Depths are measured down from the actuator's mounting face.
- Job: turns in place and drives a valve's wedge up and down by 52 mm.
- Actuator: takes a 14 mm square that ends 40 mm above the face.
- Split thrust ring: three lands 3 mm thick, 14 mm bore, 5.5 mm pitch; the lowest land's underside is at 86.75 mm.
- Bushes with 18 mm bores and O-rings, from 43 to 72.5 mm and from 86.75 to 101.5 mm. The upper one is fitted over the drive end.
- Nut: Tr18 x 4 left hand, 24 mm long, between 153.5 and 177.5 mm when shut.
- The waterway begins at 186.5 mm and must stay clear.
- Loads: 22 Nm with 9 kN of thrust, either way.
- Water, 0 to 80 °C, no greasing in service.
- 3,000 a year; threads cannot be rolled.

I turn the stem from stainless bar to 17.9 mm, so it runs in the 18 mm bores, and cut the thread on the lathe. 420 resists the water and is strong enough. The weakest section is the 13.2 mm relief above the thread: 9 kN gives 66 MPa and 22 Nm gives 49 MPa of shear, about 107 MPa together.

The thread's crest is 17.8 mm, just under the shaft, so it passes the lower bush. It is 78 mm long, which covers the nut at full lift. Both its ends are chamfered to below the root, so the ridge runs out blunt, with no feather edge to cut a seal.

Three grooves, 3.1 mm wide and 13.9 mm at the root, take the ring's lands with 0.1 mm of play. The square is milled over 48 mm. Its corners keep the bar's round, and a shallow ramp at its foot leads the O-rings onto the shaft. The lower end stops at 178.5 mm, 8 mm short of the waterway.

CAD program (CadQuery, mm):

```python
"""Stem. z runs up from its lower end, which lies 178.5 mm below the actuator's mounting face."""

import math

import cadquery as cq

BREAK = 0.5
FLANGE_D = 165
AXIS = FLANGE_D / 2
RIM_Z = 91
JOINT_GAP = 1
NECK_H = 54.5
TOP_Z = 51.5
TOP_T = 13.5
TOP_FACE = TOP_Z + TOP_T
STEM_D = 17.9
STEM_CHAMFER = 1
CENTRE_D = 4
SQUARE = 14
PROUD = 40
SQUARE_L, RAMP_L, RAMP_H = 48, 1.5, 0.6  # the square ends in a ramp that leads the seals on
LEAD = 4
FLANK = 15
THREAD_TIP = 1.45
THREAD_D, STEM_ROOT, THREAD_L, RELIEF_D, RELIEF_L = 17.8, 13.5, 78, 13.2, 5
THREAD_CHAMFER = (THREAD_D - RELIEF_D) / 2  # at both ends, to below the root, so that the ridge runs out blunt
COLLAR_BORE = 14
LANDS, LAND_T, LAND_PLAY, END_PLAY = (0, 5.5, 11), 3, 0.1, 0.25
COLLAR_NECK, COLLAR_H = COLLAR_BORE - 0.1, LANDS[-1] + LAND_T
SPIGOT_H = 7.5
NECK_HEAD = 6
POCKET_H = SPIGOT_H + END_PLAY + COLLAR_H + NECK_HEAD
NUT_Z = 34
BONNET_AT = AXIS + RIM_Z + JOINT_GAP
BRACKET_AT = BONNET_AT + NECK_H
NECK_BUSH_AT = BRACKET_AT - POCKET_H
COLLAR_AT = NECK_BUSH_AT + NECK_HEAD
STEM_AT = AXIS + NUT_Z - 1
STEM_L = BRACKET_AT + TOP_FACE + PROUD - STEM_AT


def slope(angle):
    return math.tan(math.radians(angle))


def turned(*points):
    """A solid about z from points (radius, height)."""
    return cq.Workplane("XZ").polyline(points).close().revolve(360, (0, 0, 0), (0, 1, 0))


def notch(r, root, z, height):
    """A groove's corners in a turned profile, from z on."""
    return [(r, z), (root, z), (root, z + height), (r, z + height)]


def thread_turn(root, mouth):
    """One left-hand turn of the trapezoidal groove, between two radii."""
    wide = THREAD_TIP / 2 + abs(mouth - root) * slope(FLANK)
    path = cq.Wire.makeHelix(LEAD, LEAD, root, lefthand=True)
    return (
        cq.Workplane("XZ")
        .polyline([(root, -THREAD_TIP / 2), (mouth, -wide), (mouth, wide), (root, THREAD_TIP / 2)])
        .close()
        .sweep(path, isFrenet=True)
    )


# the thread is cut on the lathe instead of rolled
r, crest, relief, centre = STEM_D / 2, THREAD_D / 2, RELIEF_D / 2, CENTRE_D / 2
land, shoulder = THREAD_L + RELIEF_L, STEM_L - SQUARE_L
grooves = [p for z in LANDS for p in notch(r, COLLAR_NECK / 2, COLLAR_AT - STEM_AT + z, LAND_T + LAND_PLAY)]
stem = turned(
    (0, centre / slope(30)), (centre, 0), (relief, 0), (crest, THREAD_CHAMFER), (crest, THREAD_L - THREAD_CHAMFER),
    (relief, THREAD_L), (relief, land), (r - BREAK, land), (r, land + BREAK), *grooves,
    (r, shoulder - RAMP_L), (r - RAMP_H, shoulder), (r, shoulder + RAMP_L),
    (r, STEM_L - STEM_CHAMFER), (r - STEM_CHAMFER, STEM_L), (centre, STEM_L), (0, STEM_L - centre / slope(30)),
)
around_square = (
    cq.Workplane("XY", origin=(0, 0, STEM_L))
    .circle(STEM_D)
    .rect(SQUARE, SQUARE)
    .extrude(-SQUARE_L)
)
stem = stem.cut(around_square)
one_turn = thread_turn(STEM_ROOT / 2, r + 0.2)
for z in range(-LEAD, THREAD_L + LEAD // 2, LEAD):
    stem = stem.cut(one_turn.translate((0, 0, z)))

result = stem
```
